- On a drill rig's deck, nine hydraulic and water hoses change from a fixed run to a moving loop. This part anchors them there.
- The hoses run along x. Seen along x, with y across and z up from the deck's surface, their axes lie at y = 93, 125 and 157 and z = 100, 132 and 164. Their bulkhead unions need 24 mm holes.
- A sensor cable of 7 mm passes at y = 141, z = 148.
- The deck is 15 mm steel plate that can be welded. A tank wall stands at y = 190.
- Load: allow 500 N along x at the middle of the group, for a tugged hose.
- Wet, with falling stones.
- Needed: 80 a year.

Nine unions in a square pattern ask for one upright plate. I laser-cut it from 6 mm S355 and weld its lower edge to the deck.

It is 106 wide and 185 high. That leaves 9 mm of metal outside the outer holes, 8 between neighbours, and 12 to the tank wall. The cable's 10 mm hole sits in the middle of four union holes, where the web is widest; 5.6 mm remains to each of them.

A 500 N tug acts 132 above the weld. The foot's section modulus is 106 × 6² / 6 = 636 mm³, so it sees 104 MPa, and needs no rib or bent flange. The two upper corners are rounded to 10.

CAD program (CadQuery, mm):

```python
"""Deck bulkhead."""

import cadquery as cq

DECK_Z = 440
SENSOR_WAY = (16, 16)
SENSOR_WAY_D = 10
BULKHEAD_T = 6
WAY_D = 24
WAY_PITCH = 32
WAY_Y = 125
DECK_WAYS = (-200, 572)

WAY_EDGE = WAY_PITCH + WAY_D / 2 + 9

near, far, top = WAY_Y - WAY_EDGE, WAY_Y + WAY_EDGE, DECK_WAYS[1] + WAY_EDGE

# The sketch's x and y are the rig's y and z, with the deck's surface at z = 440; the thickness runs along the rig's x.
result = (
    cq.Workplane("XY")
    .polyline([(near, DECK_Z), (far, DECK_Z), (far, top), (near, top)])
    .close()
    .extrude(BULKHEAD_T)
    .edges("|Z and >Y")
    .fillet(10)
    .faces(">Z")
    .workplane(origin=(WAY_Y, DECK_WAYS[1], 0))
    .rarray(WAY_PITCH, WAY_PITCH, 3, 3)
    .hole(WAY_D)
    .pushPoints([SENSOR_WAY])
    .hole(SENSOR_WAY_D)
)
```
